- Joins a swivel castor to the raised end of a rocking wheel arm. Each robot has a left and a right rocker.
- Datum: middle of the rocker's flat top, which is 30 mm long (x, forward) and 34 mm wide. It has four M6 threads at (±9, ±10), 14 mm deep.
- Castor below, its plate's top level with the datum: 60 × 60 mm, four 6.5 mm holes on a 48 mm square. Its swivel axis is at (76, 4) on the left and (76, −4) on the right.
- The castor is screwed on from below.
- Worst load: 280 N upward at x = 100, when the robot backs over a threshold with the castor swung forward.
- Damp floors.
- 1,600 a year for both sides.

Bending at the front pair of rocker screws decides the thickness. The moment there is 280 × 91 = 25.5 N m, and two 6.6 mm holes leave 20.8 mm of the 34 mm width. An 8 mm plate carries it at about 115 MPa; 6 mm would reach 204 MPa, too near the 235 MPa at which this steel yields.

A flat plate also solves left and right. All holes go straight through, so turning the plate over moves the castor from +4 to −4, and one part serves both sides. The outline is laser cut: 34 mm wide on the rocker, widening to a 64 mm square pad that covers the castor's plate, with a 30 mm hole in its middle. The castor's four holes are tapped M6, since 8 mm of steel is thread enough and no nuts have to be held from above. Drilling and tapping are done in a jig, and zinc plating follows.

The part in CadQuery (millimetres):

```python
"""Castor arm. The rocker's front half: its origin lies on the middle of the swing arm's perch. Turned over, it serves the right side."""

import cadquery as cq

CLEAR = {2: 2.4, 3: 3.4, 4: 4.5, 5: 5.5, 6: 6.6}
FRONT_CASTOR = (162, 114)
CASTOR_HOLES = 48
TRACK = 350
AXLE_COLLAR = 48
PIVOT_X = 85
ARM_W = 34
ARM_NOSE = 16
ARM_Y = TRACK / 2 - AXLE_COLLAR - ARM_W / 2
PERCH_L = 30
PERCH_SCREWS = (18, 20)
PERCH_X = PIVOT_X + ARM_NOSE - PERCH_L / 2
CASTOR_ARM_T, CASTOR_PAD, CASTOR_PAD_HOLE = 8, 64, 30
SIDES = (1, -1)


def grid(size, at=(0, 0)):
    return [(at[0] + i * size[0] / 2, at[1] + j * size[1] / 2) for i in SIDES for j in SIDES]


CASTOR_REACH = FRONT_CASTOR[0] - PERCH_X, FRONT_CASTOR[1] - ARM_Y

(x, y), pad = CASTOR_REACH, CASTOR_PAD / 2
half = [(-PERCH_L / 2, 0, ARM_W / 2), (PERCH_L / 2, 0, ARM_W / 2), (x - pad, y, pad), (x + pad, y, pad)]  # x, middle and half width
outline = [(a, b - c) for a, b, c in half] + [(a, b + c) for a, b, c in reversed(half)]
arm = (
    cq.Workplane("XY")
    .polyline(outline)
    .close()
    .extrude(CASTOR_ARM_T)
    .edges("|Z")
    .fillet(5)
    .faces(">Z")
    .workplane(origin=(0, 0, 0))
    .pushPoints([CASTOR_REACH])
    .hole(CASTOR_PAD_HOLE)
    .pushPoints(grid(PERCH_SCREWS))
    .hole(CLEAR[6])
    .pushPoints(grid((CASTOR_HOLES, CASTOR_HOLES), CASTOR_REACH))
    .hole(6)
)

result = arm
```
